A laser gauge measures the diameter of soft rods from 4.93 to 9.07 mm, within ±0.005 mm. Between batches an arm swings this part into the beam, where its known diameter fixes the upper end of the gauge's scale.

Datum: underside of the arm, z 0, on the axis of the hole that takes the part.

- The arm is 4 mm thick. Its hole is 3 mm in diameter, with a 90° countersink 4.2 mm wide at the underside.
- The beam crosses the axis at z −5.
- The part passes over a fixed face at z −8 and under another at z +5.
- It swings sideways at 90°/s and carries nothing but itself.
- Its axis must stay square to the arm.
- The room is at 10 to 35 °C, and tobacco dust is wiped off the part.
- Yearly need: 20.

The scale is safest where it is checked, so the diameter is 9 mm, 0.07 mm short of the largest rod.

The size must survive years of wiping, which calls for hardened stainless steel 420, turned and then ground. Between 20 and 35 °C it grows 9 × 10.3 × 10⁻⁶ × 15 = 0.0014 mm. Aluminium would grow more than twice as much and use up most of the tolerance.

The measuring cylinder hangs 7.5 mm below the arm. It clears the face beneath by 0.5 mm and reaches 2.5 mm past the beam, so the 0.3 mm chamfer at its end stays out of the light.

A 2.97 mm shank is glued into the arm's hole. The broad shoulder, not the shank, sets the part square. A 0.6 mm fillet at the shank's root avoids a sharp corner that could crack in hardening, and the countersink makes room for it.

The model, in CadQuery:

```python
"""Large standard."""

import cadquery as cq

REFERENCE_DS = (5, 9)
ARM_T = 4
STANDARD_L = 7.5
STANDARD_SHANK = 3
STANDARD_ROOT = 0.6

d = REFERENCE_DS[1]

pin = (
    cq.Workplane("XY")
    .circle(d / 2)
    .extrude(-STANDARD_L)
    .union(cq.Workplane("XY").circle((STANDARD_SHANK - 0.03) / 2).extrude(ARM_T))
    .faces("<Z or >Z")
    .edges()
    .chamfer(0.3)
)

# root of the shank
root = cq.selectors.BoxSelector(
    (-STANDARD_SHANK, -STANDARD_SHANK, -1),
    (STANDARD_SHANK, STANDARD_SHANK, 1),
    boundingbox=True,
)
pin = pin.edges(root).fillet(STANDARD_ROOT)

result = pin
```
